After service, a server's slide member is fed back by hand into the open front of a rack rail. This part guides it onto the balls. Datum (mm): x centre line, y back from the rail member's front end, z from the server's side.
- Rail member: underside at z 5.5, with rivet heads 5.5 wide on the centre line at y 9 and 22.5 that hang to z 4.6; openings at x ±4.4 to ±6.9, y 13.2–18.5, and on the −x side y 28.5–49. Ball raceways at x ±10.8, z 4.
- Entering member: a channel 19.5 wide from z 0, arriving up to 2 off in height, which in the rack is along x. M4 screw heads reach x ±4, z 4.3.
- Its latch lies at z 1.25–2.75, but may arrive lifted. The latch's pivot head reaches z 4.4 at x 1 to 7.
- A post hangs at x −6.7 to −5.7, y 3–11.
- The ball cage parks from y 42.5, floor z 4.95–5.25, with a slot at y 45.75–48.75 from x −4.4 outward. Hold it there lightly.
- Stay within z 0–8.5. Indoors; 60,000 a year.

Acetal slides well on steel and springs enough for snap fits, so one moulding does all the guiding.

The mouth is a plate 1.7 mm thick in front of the rail member. It flares 1.4 mm a side and so catches a member about 2.4 mm off in height. Behind it, cheeks close to 9.9 mm from the centre line, against the channel's 9.75, and sills lift its corners into line. Two rods in the raceways swell from 1.3 to 2.9 mm, just under the 3 mm ball, and carry the member as far as y 40, close to the parked cage.

Two arms at z 4.7 clear the screw heads. Their barbs snap 0.7 mm into the openings. A ramp under the arms presses a lifted latch flat.

On the −x side a finger runs on to the cage. Its nub drops into the slot, and a 65° flank holds the cage until the entering member pushes it free. A keel stiffens the finger and passes inside the post.

CAD program (FreeCAD, mm):

```python
"""Lead-in."""

import FreeCAD as App
import Part
from FreeCAD import Vector
from math import radians, tan

BALL_Z = 4
INNER_ROW = 10.8
MIDDLE_TOP = 8
FLOOR_TOP = 6.7
PASS = 0.3  # rods and cheeks start this far inside the mouth's plate
PEG_Y = 41
PEG_D = 3
CAGE_END = 4
SLIT = 1.5
MOUTH_T, MOUTH_W, MOUTH_Z = 1.7, 30.6, 0.4
MOUTH_HALF, MOUTH_TOP, FLARE = 10.8, 5.8, 1.4  # the throat, and how much wider and higher the mouth is in front
CHEEK_L, CHEEK_X, CHEEK_BACK, SILL_X, SILL_Z = 7, 9.9, 11.6, 9.15, 1.45  # cheeks close in, with a sill under each corner of the entering member
ROD_D, ROD_START, ROD_Y = 2.9, 1.3, (12, 40)  # the rods swell to their full size, and run on to the cage
ARM_X, ARM_Z, ARM_T = (3.1, 5.5), 4.7, 0.8
BARB_X, BARB = (4.6, 6.6), 0.7
BARB_Y, FINGER_Y = (12, 13.5, 18), (30, 34, 48.5)
KEEL_Z, FINGER_Z, NUB_H, NUB_HOLD = 3.2, 5.4, 1.65, 65  # underside of the finger, and the angle of the flank that holds the cage
DRAFT = 1


def block(x, y, z):
    """A box between two values on each axis."""
    return Part.makeBox(
        abs(x[1] - x[0]), abs(y[1] - y[0]), abs(z[1] - z[0]), Vector(min(x), min(y), min(z)))


def section(y, points):
    """A closed outline of (x, z) points at y."""
    return Part.makePolygon([Vector(x, y, z) for x, z in points + points[:1]])


def prism(x, length, points):
    """An outline of (y, z) points, extruded from x along the x axis."""
    wire = Part.makePolygon([Vector(x, y, z) for y, z in points + points[:1]])
    return Part.Face(wire).extrude(Vector(length, 0, 0))


NUB_Y = PEG_Y + PEG_D / 2 + CAGE_END - SLIT / 2
NUB_TIP = NUB_Y + NUB_H / tan(radians(NUB_HOLD))
FINGER = [(BARB_Y[0], KEEL_Z), (PEG_Y - 2, KEEL_Z), (PEG_Y + 1, FINGER_Z),
          (NUB_Y, FINGER_Z), (NUB_TIP, FINGER_Z - NUB_H), (NUB_TIP + NUB_H, FINGER_Z), (FINGER_Y[2], FINGER_Z)]


def plate_section(z, radius=0.4):
    """The plate's rounded outline at z, drafted away from its middle."""
    x, y = MOUTH_W / 2 - radius, MOUTH_T / 2 - radius
    r = radius - abs(z - BALL_Z) * tan(radians(DRAFT))
    corners = [(x, y), (-x, y), (-x, -y), (x, -y)]
    arcs = [
        Part.makeCircle(r, Vector(cx, cy - MOUTH_T / 2, z), Vector(0, 0, 1), 90 * i, 90 * i + 90)
        for i, (cx, cy) in enumerate(corners)
    ]
    edges = []
    for arc, following in zip(arcs, arcs[1:] + arcs[:1]):
        edges += [arc, Part.makeLine(arc.valueAt(arc.LastParameter), following.valueAt(following.FirstParameter))]
    return Part.Wire(edges)


def funnel():
    """The lead-in's mouth, flared toward the front and open toward the server."""
    mouth = []
    for y, more in ((-MOUTH_T, FLARE), (0, 0)):
        half, height = MOUTH_HALF + more + 0.1, MOUTH_TOP + more
        lean = height * tan(radians(DRAFT))
        mouth.append(section(y, [(-half, 0), (half, 0), (half - lean, height), (lean - half, height)]))
    return Part.makeLoft(mouth, True)


def guide_rod():
    """It lies in a raceway, behind a cheek whose sill lifts the entering member into line."""
    back = INNER_ROW + ROD_D / 2
    rod = [
        Part.Wire(Part.makeCircle(d / 2, Vector(back - d / 2, y, BALL_Z), Vector(0, -1, 0)))
        for y, d in ((-PASS, ROD_START), (ROD_Y[0], ROD_D), (ROD_Y[1], ROD_D))
    ]
    cheek = [
        section(y, [(sill, MOUTH_Z), (CHEEK_BACK, MOUTH_Z), (CHEEK_BACK + 0.06, BALL_Z), (x + 0.04, BALL_Z), (x, SILL_Z)])
        for y, sill, x in ((-PASS, MOUTH_HALF - 0.05, MOUTH_HALF), (CHEEK_L, SILL_X, CHEEK_X))
    ]
    return Part.makeLoft(rod, True, True).fuse(Part.makeLoft(cheek, True))


top, rod = ARM_Z + ARM_T, guide_rod()
barb = [(BARB_Y[2], top), (BARB_Y[1] + 1.5, top + BARB), (BARB_Y[1], top + BARB), (BARB_Y[1], top), (BARB_Y[0], top)]
finger = [(FINGER_Y[2], FLOOR_TOP - 0.5), (NUB_Y, FLOOR_TOP), (FINGER_Y[1], FLOOR_TOP), (FINGER_Y[0], top)]
guide = Part.makeLoft([plate_section(z) for z in (MOUTH_Z, BALL_Z, MIDDLE_TOP)], True, True)
guide = guide.fuse(rod).fuse(rod.mirror(Vector(0, 0, 0), Vector(1, 0, 0))).cut(funnel())

# two arms under the rail member carry the barbs
guide = guide.fuse(block((-ARM_X[1], ARM_X[1]), (0.1 - MOUTH_T, 0), (ARM_Z, MOUTH_TOP + FLARE)))
for s in (-1, 1):
    guide = guide.fuse(block([s * x for x in ARM_X], (0, BARB_Y[2]), (ARM_Z, top)))
for x, outline in ((BARB_X[0], [(BARB_Y[0], ARM_Z), (BARB_Y[2], ARM_Z), *barb]),
                   (-BARB_X[1], [*FINGER, *finger, *barb])):
    guide = guide.fuse(prism(x, BARB_X[1] - BARB_X[0], outline))

# the keel passes inside the latch's post
keel = prism(-ARM_X[1], ARM_X[1] - BARB_X[0],
             [(0.1 - MOUTH_T, ARM_Z), (1, KEEL_Z), FINGER[0], (BARB_Y[0], ARM_Z)])

# a ramp under arms and keel lays a lifted latch flat
ramp = prism(-ARM_X[1], 2 * ARM_X[1],
             [(0.1 - MOUTH_T, MOUTH_TOP), (0.1 - MOUTH_T, KEEL_Z), (1, KEEL_Z)])

result = guide.fuse(keel).cut(ramp).removeSplitter()
Part.show(result)
```
